- Purpose: hold a potted Hall sensor on the side of a crawler's track, where it counts magnets in a wheel behind an aluminium wall.
- Sensor: a cylinder 15.8 mm across and 12 mm long. One end must lie on the wall, with no magnetic metal near it. On the side away from the screw, the wall's flat ends 2 mm beyond the sensor's centre, in a 4 mm bevel.
- Fixing: one M4 screw, which already holds the wheel's axle. It stands 16.8 mm from the sensor's centre. Keep what lies under its head to 4 mm or less.
- Lead: 4 mm thick and moulded to the sensor. It leaves sideways, 9 mm from the wall, 50 degrees anticlockwise from the direction of the screw, seen from outside with the wall behind the pod.
- Surroundings: the pod is outside, under water, and can strike the pipe.
- Quantity: 40 a year.

I make a cup that opens toward the wall, so nothing lies between the sensor's end and the wall, and 6061 aluminium does not disturb the field. Over the wall's bevel the sensor's potted end lies open to the water, flush with the rim. The bore is 16 mm across and 12 mm deep. Walls and end are 2 mm thick to take knocks, which makes the pod 20 mm across and 14 mm high.

An ear, 3 mm thick and 10 mm wide, reaches from the open rim to the axle's screw, so the pod needs no fixing of its own.

The lead cannot be threaded through a hole, because it is moulded to the sensor. A slot 4.2 mm wide runs from the rim to 11.1 mm deep; sensor and lead slide in together, and the slot is then filled with epoxy. The pod is milled from outside, then hollowed from the ear's side, and anodised.

CAD program (CadQuery, mm):

```python
"""Odometer pod."""

from math import atan2, degrees, hypot
import cadquery as cq

CLEAR = {1.6: 1.8, 2: 2.4, 2.5: 2.9, 3: 3.4, 4: 4.5}
POD_CENTRE, POD_D, POD_HEIGHT, POD_EAR, POD_LEAD = (-14.5, -8.5), 20, 14, 3, -20
POD_LEAD_AT, POD_SLOT = 9, 4.2  # the sensor's lead slides down a slot beside the ear, which is then filled with epoxy


def bore(d, depth, x=0, y=0):
    return cq.Workplane("XY").center(x, y).circle(d / 2).extrude(-depth)


def make_odometer_pod():
    reach, angle = hypot(*POD_CENTRE), degrees(atan2(-POD_CENTRE[1], -POD_CENTRE[0]))
    pod = cq.Workplane("XY").circle(POD_D / 2).extrude(-POD_HEIGHT).faces("<Z").edges().chamfer(0.8)
    ear = (  # ear for the idler axle's screw
        cq.Workplane("XY")
        .transformed(rotate=(0, 0, angle))
        .center(reach / 2, 0)
        .slot2D(reach + 10, 10)
        .extrude(-POD_EAR)
    )
    lead = (
        cq.Workplane("XY")
        .transformed(rotate=(0, 0, POD_LEAD))
        .center(POD_D / 2, 0)
        .rect(POD_D / 2, POD_SLOT)
        .extrude(-POD_LEAD_AT - POD_SLOT / 2)
    )
    return (
        pod.union(ear)
        .cut(bore(16, POD_HEIGHT - 2))
        .cut(bore(CLEAR[4], POD_EAR, -POD_CENTRE[0], -POD_CENTRE[1]))
        .cut(lead)
    )


result = make_odometer_pod()
```
